A reel's spool shaft is pushed in and out by a turning peg. The part wanted here joins peg and shaft, and keeps the shaft from turning. Origin: centre of the shaft's M2 cross hole; z along the shaft, forward.

- Shaft: 3.95 mm, with flats 2.6 mm apart facing ±x. The M2 hole runs along x.
- Peg: 2.4 mm, from x −2.6 to −4.4, circling at 7 mm radius about an axis at y 2. The gear behind it has its face at x −4.4.
- Fixed guide rod: 2.5 mm, parallel to the shaft at y 13.5.
- Stroke 14 mm. At its forward end, an 8 mm axle crosses along x at y 6.5, z 6.7. At its rear end, the rod's seat in the case fills the room behind z 1.7, from y 11.3 up; ahead of that, the case begins at y 16.3. A gear face stands at x 3.2.
- Loads: 1,160 N mm of shaft torque, so 86 N sideways at the rod; 13 N along the shaft.
- Greased, inside a case. 100,000 a year.

Three interfaces at different places in one small block suit die-cast zinc, with the guide bore finished after casting.

The shaft sits in a hole with two flats, and a countersunk M2 screw fixes it lengthwise. Two ribs on the peg's side form a cross slot 2.55 mm wide, 0.15 mm more than the peg. They are 14.4 mm long, to follow its whole swing, and stop 0.3 mm short of the gear.

The crossing axle and the rod's seat decide the outline. At the forward end the body stops just behind the axle. At the rear end the seat takes the room above the body, so the guide eye is carried above and ahead, where it stops 0.4 mm short of the seat and passes over the axle. This also gives the eye 5.9 mm of length on the rod. Its bore is 2.7 mm, which leaves 0.2 mm of play. The 86 N acts along x, so the neck to the eye keeps the full 4.6 mm of thickness in that direction.

The part in OpenSCAD (millimetres):

```openscad
// Slider.

$fn = 96;
eps = 0.01;

CLEAR = 2.2;
SPUR_FRONT = -4.4;
OSC_Y = 2;
PEG_D = 2.4;
THROW = 7;
GUIDE_Y = 13.5;
GUIDE_BORE = 2.7;
SLIDER_FACE = 2.3;
SLIDER_HALF = 2.3;
SLIDER_BOSS = 2.85;
SHAFT_D = 3.95;
SHAFT_FLATS = 2.6;
DRAFT = 1;

function unit(v) = v / norm(v);
function left(v) = [-v[1], v[0]];

// Points of an outline through corners [y, z] or [y, z, radius],
// counterclockwise, with all sides moved inwards by inset.
function outline(corners, inset = 0) =
    let (n = len(corners), p = [for (c = corners) [c[0], c[1]]])
    [for (i = [0 : n - 1])
        let (
            n1 = left(unit(p[i] - p[(i + n - 1) % n])),
            n2 = left(unit(p[(i + 1) % n] - p[i])),
            mitre = (n1 + n2) / (1 + n1 * n2),
            turn = atan2(n1[0] * n2[1] - n1[1] * n2[0], n1 * n2),
            r = len(corners[i]) > 2 ? sign(turn) * corners[i][2] : 0,
            start = atan2(n1[1], n1[0]),
            steps = max(1, ceil($fn * abs(turn) / 360))
        )
        each (r == 0
            ? [p[i] + inset * mitre]
            : [for (k = [0 : steps])
                let (a = start + turn * k / steps)
                p[i] + r * mitre + (inset - r) * [cos(a), sin(a)]])
    ];

// A solid through sections [x, inset] of one outline, in order of rising x.
module drafted(corners, sections) {
    n = len(outline(corners));
    last = len(sections) - 1;
    polyhedron(
        points = [for (s = sections) for (p = outline(corners, s[1])) [s[0], p[0], p[1]]],
        faces = [
            [for (i = [0 : n - 1]) i],
            [for (i = [n - 1 : -1 : 0]) last * n + i],
            for (k = [0 : last - 1]) for (i = [0 : n - 1])
                let (j = (i + 1) % n, a = k * n, b = a + n)
                each [[a + i, b + i, b + j], [a + i, b + j, a + j]]
        ],
        convexity = 6
    );
}

// A bore with two flats, as a cutting tool.
module keyed_hole(d, flats, z, depth) {
    translate([0, 0, z])
        linear_extrude(depth)
            intersection() {
                circle(d = d);
                square([flats, d + 1], center = true);
            }
}

h = SLIDER_HALF;
shape = [
    [-5.5, -1.4], [-4.6, -h], [9, -h, 0.8], [10.9, -0.3, 1],
    [10.9, 2.1], [15.9, 2.1, 0.5], [15.9, 8, 0.5], [11.1, 8, 0.5],
    [11.1, 4.6, 1], [8.8, h, 1], [-5.5, h, 0.4]
];

module slider() {
    inset = SLIDER_FACE * tan(DRAFT);
    drafted(shape, [[-SLIDER_FACE, inset], [0, 0], [SLIDER_FACE, inset]]);
}

module boss() {
    rotate([0, 90, 0])
        cylinder(h = SLIDER_BOSS, r1 = SLIDER_BOSS, r2 = SLIDER_BOSS * (1 - tan(DRAFT)));
}

// they form the cross slot
rib_z = PEG_D / 2 + 0.55;
rib_length = 2 * THROW + 0.4;
rib_width = 0.95;
y0 = OSC_Y - rib_length / 2;
y1 = OSC_Y + rib_length / 2;
z0 = -rib_z - rib_width / 2;
z1 = -rib_z + rib_width / 2;
rib_height = -(SPUR_FRONT + SLIDER_FACE + 0.3);

module rib(corners) {
    drafted(corners, [
        [-SLIDER_FACE - rib_height, rib_height * tan(DRAFT)],
        [-SLIDER_FACE, 0],
        [-SLIDER_FACE + eps, 0]
    ]);
}

module upper_rib() {
    rib([[y0, -z1], [y1, -z1], [y1, -z0], [y0, -z0]]);
}

module lower_rib() {
    rib([[y0 + 0.5, z0], [y1 - 0.5, z0], [y1, z0 + 0.5], [y1, z1], [y0, z1], [y0, z0 + 0.5]]);
}

module guide() {
    translate([0, GUIDE_Y, 0])
        cylinder(h = 10, d = GUIDE_BORE);
}

module recess() {
    rotate([0, 90, 0])
        rotate_extrude()
            polygon([
                [0, 1], [CLEAR / 2, 1], [CLEAR / 2, SLIDER_BOSS - 1.2],
                [2.3 + eps, SLIDER_BOSS + eps], [0, SLIDER_BOSS + eps]
            ]);
}

difference() {
    union() {
        slider();
        boss();
        upper_rib();
        lower_rib();
    }
    guide();
    keyed_hole(SHAFT_D + 0.15, SHAFT_FLATS + 0.1, -3, 6);
    recess();
}
```
